- Closes the lid of a drone's cargo box against a sponge seal, by thumb. Datum: its pivot pin, x outward, y up.
- Pin: 2 mm steel, between walls 7.6 mm apart.
- The box's rim stands out to x = 2.8, between y = 11.5 and 18.5.
- Lid ridge: top at y = 19.3 from x = -2 to 0.5, upright on its inner side, sloping outward at 20 degrees to (2.7, 18.5).
- Behind the ridge a well, 6.5 mm wide, runs in to x = -10.2, with its floor at y = 18.5.
- The unlatched lid stands 2.5 mm higher, and the latch must pull it down.
- Swings out of the way; opens by a finger pull; doesn't shake loose. -10 to 40 °C.
- 2,000 a year.

The lid starts 2.5 mm too high, so a plain hook would never reach over the ridge. I give the hook a long nose shaped as a cam about the pin, rising 2.3 mm at 20 degrees on average: its flat underside climbs at 29 degrees at the tip and 11 at the barb. With the ridge's own slope it draws the lid down as the thumb pushes; I estimate 8 N.

Once shut, the seal lifts the ridge against the hook slightly outside the pin's line, which turns the latch further closed. A 0.6 mm barb behind the ridge only keeps it there. To release it, a pull on the 11 mm wide tab bends the stem by up to 8.5 degrees. Spread evenly over some 12 mm of stem, 1.8 mm thick, that would strain it 1.1 percent. But the stem is that thin only in the 5 mm below the tab, where the pull also bends it most, so I reckon with 2 percent there, which acetal still takes repeatedly.

The stem is 7 mm wide between the walls, and the hook 6 mm for its well. All profiles lie in one plane, so the latch is moulded on its side, drafted 0.6 degrees both ways, with a core pin for the 2.2 mm eye.

CAD program (build123d, mm):

```python
"""Latch. Lying on its side about its pin: x points away from the case, y up.

The nose and the ridge's lead-in together draw a lid down that stands 2.5 ajar. The gasket lifts the ridge against the hook outside the pin's line,
so a pull on the lid draws the latch shut; the barb only keeps it there. About 8 N on the thumb pad shut it, and 11 N on the tab open it."""

import math
from build123d import *

JOINT_Z = 81
RIM_W = 132
RIM_T = 3.5
PIN_D = 2
LATCH_W = 7
LATCH_AT = (63.2, 66)
LATCH_T = 1.8
TAB_W, TAB_T, TAB_TOP, HOOK_W, HOOK_T = 11, 2.2, 31, 6, 2.2
RIDGE_H = 0.8
BARB_X, BARB, CATCH_ANGLE = -2.6, 0.6, 60
CAM_RISE = 2.3
CAM_ANGLE = 20
PLAY = 0.3


def polar(radius, angle):
    return radius * math.cos(math.radians(angle)), radius * math.sin(math.radians(angle))


def outline(corners):
    """A face inside corners (x, y, radius); a corner without a radius stays sharp."""
    marks = []
    for k, corner in enumerate(corners):
        here = Vector(corner[:2])
        back, on = ((Vector(corners[j % len(corners)][:2]) - here).normalized() for j in (k - 1, k + 1))
        radius, half = corner[2] if len(corner) > 2 else 0, math.radians(back.get_angle(on)) / 2
        reach = radius / math.tan(half)
        marks.append((here + back * reach, here + (back + on).normalized() * (radius / math.sin(half) - radius), here + on * reach))
    edges = []
    for (start, middle, end), following in zip(marks, marks[1:] + marks[:1]):
        if (end - start).length > 1e-6:
            edges.append(Edge.make_three_point_arc(start, middle, end))
        edges.append(Edge.make_line(end, following[0]))
    face = Face(Wire(edges))
    return face if face.normal_at().Z > 0 else -face


back, crest = RIM_W / 2 - LATCH_AT[0] + PLAY, JOINT_Z + RIM_T + RIDGE_H - LATCH_AT[1]
face, clear = back + LATCH_T, crest + 0.15
top, barb = clear + HOOK_T, Vector(BARB_X, crest - BARB)
sweep_angle = math.degrees(math.log(1 + CAM_RISE / barb.length) / math.tan(math.radians(CAM_ANGLE)))
tip = polar(barb.length + CAM_RISE, math.degrees(math.atan2(barb.Y, barb.X)) + sweep_angle)
stem = [(-2.6, -2.6, 2.5), (2.6, -2.6, 2.5), (face + 0.6, 5, 6), (face, 12, 6), (face, top), (back - 1.5, top), (back - 1.5, clear), (back, clear, 0.8), (back, 6, 4), (-2.6, 2, 2.3)]
hook = [(back, clear), (back, top), (BARB_X - 1, top, 6), (tip[0], tip[1] + 1.5, 0.5), (*tip, 0.5), (barb.X, barb.Y, 0.3), (barb.X + (clear - barb.Y) / math.tan(math.radians(CATCH_ANGLE)), clear)]
tab = [(back, crest - 2.5), (face + 0.9, crest - 2.5, 1), (face + 0.9, top + 0.5, 3), (back + TAB_T, top + 3, 3), (back + TAB_T + 1.4, TAB_TOP - 0.3, 0.8), (back + 1.4, TAB_TOP, 0.8), (back, top + 3, 5)]
with BuildPart() as latch:
    for profile, width in ((stem, LATCH_W), (hook, HOOK_W), (tab, TAB_W)):
        with BuildSketch():
            add(outline(profile))
        extrude(amount=width / 2, taper=0.6)
    mirror(about=Plane.XY)
    Hole(PIN_D / 2 + 0.1)

result = latch.part
```
